Battery carrier under a toy aircraft's chassis. Origin on the floor below the centre, x aft, z up, mm.

1. Closes the chassis at z 17.3: outline 51 × 33, R3, with arm roots 8 wide out to ±32.5 in x and ±27.5 in y, walls 0.75; screws 1.4 at (±22.8, ±13.9); inner key at (-11, -16.5).
2. Covers the lead channels, 1.9 wide, of four arms, 4.2 wide, toward motors at (±53, 0) and (0, ±50.5); stop 7 short of each axis. The undersides of the side arms drop 6.3 between 27.6 and 36.6 out.
3. Cell 37 × 20 × 7, pushing forward with 9 N in a crash. Ahead of it: connector 3.6 × 12 × 6, leads Ø1.2.
4. Lid, upper face z 8.4: front tabs 3.4 wide at y ±6.6; M2 screw at x 32 into a steel nut, 4 across flats; two prongs of the chassis reach down to z 11.4 and back the nut.
5. Openings: switch 10 × 2.5 at (9.5, -13); lamps (±17, ±12.8); battery lead. Sponge Ø5 at (-6.5, -10.4).
6. Foam ducts round the front and side motors, radius 24.5 and 24, lower rims at z 11.3 and 13.7; their walls are cut open below the arm roots.

One injection moulded PP piece does three jobs: it closes the chassis, covers the leads and holds the cell.

The deck is 0.85 mm thick. Tongues grow from it along the arms and step down with the side arms. Small lips locate it inside the chassis, and they leave room for the key in one position only.

Below the deck hangs the bay, with 1 mm walls at the deck. A bulkhead before the cell takes the crash load. Treated as a plate held only at the deck, it sees 9 N × 4 mm over a section of 17.6 × 1² / 6 mm³, or 12 MPa, which PP bears. A 3 mm gate lets the leads through. Two ribs cradle the connector ahead of it.

The front wall reaches lower than the rim and has slots for the lid's tabs. At x 32 a boss holds the nut in a close hexagon with three crush ribs. Four slots over the cell vent the deck, and a ring holds the sponge. Three small walls under the front and side arm roots stand in the cuts of the ducts and reach below their rims.

CAD program (CadQuery, mm):

```python
"""Battery tray."""

import math
import cadquery as cq

ROTOR_X, ROTOR_Y, WING_DROP = 53, 50.5, 6.3
ROTORS = {"front": (180, ROTOR_X, 0), "left": (270, ROTOR_Y, WING_DROP), "rear": (0, ROTOR_X, 0), "right": (90, ROTOR_Y, WING_DROP)}  # bearing, reach, drop
DUCTS = {"front": (24.5, 11.3), "left": (24, 13.7), "rear": (24, 11), "right": (24, 13.7)}  # radius, lower rim
WALL = 0.75
DRAFT = 1
SEAM_Z = 17.3
CASE_X = 25.5
CASE_Y = 16.5
CASE_R = 3
ROOT_W = 8
ROOT_END = {"front": 32.5, "left": 27.5, "rear": 32.5, "right": 27.5}
ARM_W = 4.2
BEND_FROM = 28.5
BEND_TO = 37.5
CRANK_MORE = 0.9
CUP_WALL = 0.75
CHASE_R = 5.9
TRAY_SCREWS = [(x, y) for x in (-22.8, 22.8) for y in (-13.9, 13.9)]
LIP_X = (7, 15)
LIP_Y = (9.3, 11.9)
LIP_H = 1.2
LEG_Z = {"front": 10.5, "left": 12, "right": 12}
BAY_X, BAY_HALF, BAY_WALL, BAY_Z, APRON_Z = (-CASE_X, 29), 10.3, 1, 8.4, 6
DECK_T, DECK_VENT, VENT_PITCH, LEAD_GATE = 0.85, (13.6, 5), 6.5, 3
DOOR_T = 1
DOOR_PLAY = 0.2
TAB_Y = 6.6
TAB_W = 3.4
LOCK_X, LOCK_D, LOCK_FLOOR, LOCK_HOLE, NUT_GRIP = 32, 6.6, 0.9, 2.4, 0.04
NUT_RIB_D, NUT_RIB_PROUD = 0.8, 0.1  # three crush ribs hold even the smallest nut until the tray is on
CLEAR_D = 1.7
NUT_AF = 4
NUT_H = 1.6
CELL, CELL_PLAY = (37, 20, 7), 0.3
CELL_X = BAY_X[1] - BAY_WALL - CELL_PLAY - CELL[0] / 2  # 702035 with its protection board; it lies aft, to balance the nose
POWER_AT = (-22.5, 0, 11.7)
POWER_HALF = (3.6, 6, 6)
PIGTAIL_AT = (-15.3, 7.3)
PIGTAIL_WINDOW = (4.4, 8.6)
CELL_LEAD_Y = -2.6
SWITCH_AT = (9.5, -13)
SWITCH = (10, 2.5, 6.4)
LAMPS, LAMP_WINDOW = [(x, y) for x in (-17, 17) for y in (-12.8, 12.8)], 2.4
BAROMETER_AT = (-6.5, -10.4)
SPONGE_D = 5
SPONGE_GRIP = 0.5


def tan(degrees):
    return math.tan(math.radians(degrees))


def spun(body, degrees):
    return body.rotate((0, 0, 0), (0, 0, 1), degrees)


def toward(name, body):
    """Turns +x onto the arm of that name."""
    return spun(body, ROTORS[name][0])


def both_sides(*shapes):
    return [s for shape in shapes for s in (shape, shape.mirror("XZ"))]


def turned(outline):
    """A body of revolution from its half outline (r, z)."""
    return cq.Workplane("XZ").polyline(outline).close().revolve(360, (0, 0, 0), (0, 1, 0))


def cone(x, y, r, z0, z1, draft=0):
    """Radius r at z0, narrowing toward z1."""
    return turned([(0, z0), (r, z0), (r - abs(z1 - z0) * tan(draft), z1), (0, z1)]).translate((x, y, 0))


def block(x0, x1, y0, y1, z0, z1, draft=0, r=0):
    """A block of the given plan at z0, narrowing toward z1, with corners of radius r."""
    lean = abs(z1 - z0) * tan(draft)
    ends = []
    for z, less in ((z0, 0), (z1, lean)):
        end = cq.Sketch().rect(x1 - x0 - 2 * less, y1 - y0 - 2 * less)
        if r:
            end = end.vertices().fillet(r - less).reset()
        ends.append(end.moved(cq.Location(cq.Vector((x0 + x1) / 2, (y0 + y1) / 2, z))))
    return cq.Workplane("XY").placeSketch(*ends).loft(ruled=True)


def plate(outline, half):
    """An outline (x, z), half wide to each side."""
    return cq.Workplane("XZ").polyline(outline).close().extrude(half, both=True)


def arm_line(name, z, first, last, sooner=0):
    """The side view of an arm at height z, from first to last. Its underside bends sooner, so that the crank keeps its depth."""
    drop = ROTORS[name][2]
    return [(first, z), *([(BEND_FROM - sooner, z), (BEND_TO - sooner, z - drop)] if drop else []), (last, z - drop)]


def case(less, low, high, draft=DRAFT, butt=0):
    """The middle of the frame and the roots of its arms, which end short by butt, with its plan at the height low."""
    body = block(less - CASE_X, CASE_X - less, less - CASE_Y, CASE_Y - less, low, high, draft, CASE_R - less)
    for name in ROTORS:
        body = body.union(toward(name, block(8, ROOT_END[name] - butt, less - ROOT_W / 2, ROOT_W / 2 - less, low, high, draft, 2 - less)))
    return body


DECK_Z, DOOR_Z, DOOR_FRONT = SEAM_Z - DECK_T, BAY_Z - DOOR_T, BAY_X[0] + BAY_WALL + DOOR_PLAY


def tab_slots():
    return both_sides(block(BAY_X[0] - 0.3, BAY_X[0] + BAY_WALL + 0.3, TAB_Y - TAB_W / 2 - DOOR_PLAY, TAB_Y + TAB_W / 2 + DOOR_PLAY, DOOR_Z - 0.1, SEAM_Z + 2, -DRAFT))


def nut_pocket():
    """A tight seat for the nut at the foot of a drafted well, and the hole for the screw."""
    floor = BAY_Z + LOCK_FLOOR
    sections = [
        cq.Workplane("XY", origin=(0, 0, z)).polygon(6, flats, circumscribed=True).val()
        for z, flats in ((floor, NUT_AF - NUT_GRIP), (floor + NUT_H, NUT_AF - NUT_GRIP), (floor + NUT_H + 0.6, NUT_AF + 0.15), (SEAM_Z, NUT_AF + 0.35))
    ]
    pocket = cq.Workplane(obj=cq.Solid.makeLoft(sections, True))
    r = NUT_RIB_D / 2
    rib = turned([(0, 0), (r, 0), (r, NUT_H - 0.4), (r / 2, NUT_H + 0.2), (0, NUT_H + 0.2)])
    rib = rib.translate(((NUT_AF - NUT_GRIP) / 2 - NUT_RIB_PROUD + r, 0, floor))
    for angle in (0, 120, 240):
        pocket = pocket.cut(spun(rib, angle))
    return pocket.union(cone(0, 0, LOCK_HOLE / 2, BAY_Z, floor)).translate((LOCK_X, 0, 0))


def tongue(name):
    """It closes the channel of an arm from below, from the root to 7 mm short of the motor's axis."""
    first, last = ROOT_END[name] - 2, ROTORS[name][1] - CHASE_R - CUP_WALL - 0.4
    return toward(name, plate(arm_line(name, SEAM_Z, first, last, CRANK_MORE) + arm_line(name, DECK_Z, first, last, CRANK_MORE + 0.3)[::-1], ARM_W / 2 - 0.1))


def cradle():
    """Two ribs that keep plug and socket against the front wall."""
    (x, _, z), (thick, long, high) = POWER_AT, POWER_HALF
    end, top = long + DOOR_PLAY, z + high / 2 + DOOR_PLAY
    saddle = [(end + 1, DECK_Z), (end + 0.9, top - 1.2), (end + 0.1, top - 1.2), (end, top)]
    back = x + thick / 2 + DOOR_PLAY
    return [
        spun(plate(saddle + [(-y, z) for y, z in saddle[::-1]], WALL / 2), 90).translate((x, 0, 0)),
        block(back, back + BAY_WALL - 0.1, -long + 2, long - 2, DECK_Z, z, DRAFT / 1.5),
    ]


(fore, aft), side = BAY_X, BAY_HALF + BAY_WALL
tray = case(0, SEAM_Z, DECK_Z, 0)
for name in ROTORS:
    tray = tray.union(tongue(name))
tray = (
    tray.union(block(fore, aft, -side, side, DECK_Z, SEAM_Z, r=0.7))
    .union(block(fore, aft, -side, side, DECK_Z, APRON_Z, DRAFT / 1.5, 0.7))
    .cut(block(fore + BAY_WALL, aft - BAY_WALL, -BAY_HALF, BAY_HALF, DECK_Z, APRON_Z - 1, -DRAFT / 1.5, 0.1))
    .cut(block(DOOR_FRONT - 0.1, aft + 1, -CASE_Y, CASE_Y, BAY_Z, APRON_Z - 1, -DRAFT))
)

# A bulkhead takes the whole end of the cell in a crash, and has a gate for its leads.
stop = CELL_X - CELL[0] / 2 - CELL_PLAY
for way in (-1, 1):
    tray = tray.union(block(stop - BAY_WALL, stop, *sorted((CELL_LEAD_Y + way * LEAD_GATE / 2, way * (BAY_HALF + 0.5))), DECK_Z, BAY_Z, DRAFT / 1.5))
for rib in cradle():
    tray = tray.union(rib)
for z in (BAY_Z, SEAM_Z):
    tray = tray.union(cone(LOCK_X, 0, LOCK_D / 2, DECK_Z, z, DRAFT / 1.5))
tray = tray.cut(nut_pocket())

for name, low in LEG_Z.items():
    face = min(ROOT_END[name] - 0.6, ROTORS[name][1] - DUCTS[name][0] + 1.2)
    tray = tray.union(toward(name, block(face - BAY_WALL, face, -ROOT_W / 2 + 0.6, ROOT_W / 2 - 0.6, DECK_Z, low, DRAFT / 1.5)))

lip_x, lip_y = CASE_X - WALL - 0.15, CASE_Y - WALL - 0.15
lips = both_sides(block(*LIP_X, lip_y - WALL, lip_y, SEAM_Z, SEAM_Z + LIP_H), block(lip_x - WALL, lip_x, *LIP_Y, SEAM_Z, SEAM_Z + LIP_H))
for lip in lips + [spun(lip, 180) for lip in lips[1:]]:
    tray = tray.union(lip)
seat = (SPONGE_D - SPONGE_GRIP) / 2
ring = turned([(seat, 0), (seat + WALL + 0.2, 0), (seat + WALL + 0.2, LIP_H), (seat + 0.3, LIP_H), (seat, LIP_H - 0.3)])
tray = tray.union(ring.translate((*BAROMETER_AT, SEAM_Z)))
for slot in tab_slots():
    tray = tray.cut(slot)

windows = (
    cq.Workplane("XY", origin=(0, 0, DECK_Z))
    .pushPoints(TRAY_SCREWS)
    .circle(CLEAR_D / 2)
    .pushPoints(LAMPS)
    .circle(LAMP_WINDOW / 2)
    .pushPoints([SWITCH_AT])
    .rect(SWITCH[0] + 0.5, SWITCH[1] + 0.5)
    .pushPoints([(CELL_X + n * VENT_PITCH, 0) for n in (-1.5, -0.5, 0.5, 1.5)])
    .slot2D(*DECK_VENT, 90)
    .extrude(DECK_T)
)
(wide, long), end = PIGTAIL_WINDOW, BAY_HALF - 0.5
pigtail = block(PIGTAIL_AT[0] - wide / 2, PIGTAIL_AT[0] + wide / 2, end - long, end, DECK_Z, SEAM_Z, r=0.8)

result = tray.cut(windows).cut(pigtail)
```
